A toy cat of 780 g steers by running its two front wheels at different speeds. Its rear wheels turn freely but can't swivel, so in every turn they're dragged sideways over the floor. The front wheels can spare little force for that: the lower the drag, the better.

Please design the rear tyre. Measured from the wheel's centre, the ABS rim is 5.4 mm wide, with a radius of 22.2 mm at its outer side, tapering by 0.6° toward the inner side. A shoulder of radius 23.7 mm closes the outer side. The rim's wall is 1.6 mm thick. On the inner side, 0.5 mm from the rim, stands the edge of the paw's fixed dome, with a radius of 23.8 mm. The hood round the wheel has an inside radius of 26.4 mm. The axle stands 25 mm above the floor. The tyre must stay on without glue when a child tugs at it. Indoor floors; 200,000 a year, two for each cat.

A tyre normally grips; this one has to slide. Acetal is hard and slippery, with a friction of about 0.2 on a smooth floor where soft rubber has about 0.8, so the drag in a turn falls to a quarter. It also wears slowly and moulds well.

The outside radius is 25 mm, as the axle's height asks, which leaves 1.4 mm to the hood. The tread is crowned and falls to 24.3 mm at both edges, so no sharp edge catches in a floor joint while it skids. The mould parts on that crown.

The bore follows the rim's taper and is 0.08 mm smaller in diameter. Pressed on up to the shoulder, ring and rim share 0.08 / 44.4 = 0.18 % between them. The ring, on average 2.6 mm thick and with a stiffness of about 2,800 MPa, is twice as stiff as the rim with its 1.6 mm and about 2,300 MPa, so it stretches by only a third of that, 0.06 %. That is roughly 1.7 MPa of hoop stress, low for acetal. It presses on the rim with 1.7 × 2.6 / 22.2 = 0.2 MPa over 750 mm², which at a friction of 0.2 holds about 30 N, and less once the plastics relax. A child can pull harder, but the ring still can't come off: after 0.5 mm it meets the edge of the dome, which its bore can't pass. The pull-off force is still to be tested.

The model, in build123d:

```python
"""Rear tyre. Hard and slippery: it skids sideways when the front wheels steer."""

import math
from build123d import *

TAPER = 0.6
TYRE_R = 25
TYRE_W = 5.4
RIM_R = 22.2
RING_GRIP = 0.08


def tan(a):
    return math.tan(math.radians(a))


bore = RIM_R - RING_GRIP / 2

edge = TYRE_W / 2
with BuildPart() as tyre:
    with BuildSketch(Plane.XZ):
        with BuildLine():
            Polyline((TYRE_R - 0.7, edge), (bore, edge), (bore - TYRE_W * tan(TAPER), -edge), (TYRE_R - 0.7, -edge))
            ThreePointArc((TYRE_R - 0.7, -edge), (TYRE_R, 0), (TYRE_R - 0.7, edge))
        make_face()
    revolve(axis=Axis.Z)

result = tyre.part
```
